Positions are measured along the shaft from its middle; all neighbours sit in chlorinated water.
- Job: turns a pool robot's scrubbing roller and passes drive from the left track to the right one.
- Left end: a pinion with a bore for a 10 mm hexagon, the face under its washer at 145.7.
- Between: two roller caps with the same bore.
- Right end: a clutch dog with that bore, from 114.6 to 123, which slides 2.2 mm inward. Outside it, a pinion with a round 10.1 mm bore must turn freely from 123 to 145.7.
- Each pinion is kept on by a 15 mm washer and an M5 x 12 screw, and must not be clamped.
- Torque: 3 N m at most, from the left pinion to the dog.
- Number: 30,000 a year.

Four neighbours pass torque through a hexagon, so the shaft is bright hexagon bar, 10 mm across flats, sawn to length. No keys or flats need cutting. The bar is 316, for the pool water.

Only the right end has to be round. From 122.5 mm outward it is turned to 9.9 mm, just under the flats, so the surface cleans up all round and the free pinion has 0.2 mm of play. The hexagon ends 0.5 mm inside the dog's outer face, so the dog stays engaged and the pinion never meets the corners.

The shaft is 292 mm long. Its ends stand 0.3 mm beyond the pinions' faces: the washers clamp on steel and the pinions keep their end play. Both ends are tapped M5, 13 mm deep.

At 3 N m the hexagon sees 3,000 / (0.19 x 10³) = 16 MPa, and twists by about half a degree between pinion and dog.

CAD program (CadQuery, mm):

```python
"""Roller shaft."""

import math

import cadquery as cq

AXLE_THREAD = 13
CLUTCH_X = 123
CLUTCH_SHAFT = 9.9
SHAFT_HEX = 10
SHAFT_END = 146


def hexagon(across_flats):
    radius = across_flats / 2 / math.cos(math.pi / 6)
    return [(radius * math.cos(i * math.pi / 3), radius * math.sin(i * math.pi / 3)) for i in range(6)]


def tapped(size, drill, face, way, depth):
    """A blind thread, with its drill's run-on and point."""
    section = [(0, 0), (size / 2, 0), (size / 2, depth), (drill / 2, depth), (drill / 2, depth + 3), (0, depth + 3 + 0.3 * drill)]
    return (
        cq.Workplane("XZ")
        .polyline([(r, face + way * z) for r, z in section])
        .close()
        .revolve(360, (0, 0, 0), (0, 1, 0))
    )


shaft = (
    cq.Workplane("XY", origin=(0, 0, 0.5 - CLUTCH_X))
    .polyline(hexagon(SHAFT_HEX))
    .close()
    .extrude(SHAFT_END + CLUTCH_X - 0.5)
)

clutch_end = (
    cq.Workplane("XY", origin=(0, 0, -SHAFT_END))
    .circle(CLUTCH_SHAFT / 2)
    .extrude(SHAFT_END - CLUTCH_X + 0.5)
    .faces("<Z")
    .edges()
    .chamfer(0.4)
)
shaft = shaft.union(clutch_end)

for side in (-1, 1):
    shaft = shaft.cut(tapped(5, 4.2, side * SHAFT_END, -side, AXLE_THREAD))

result = shaft
```
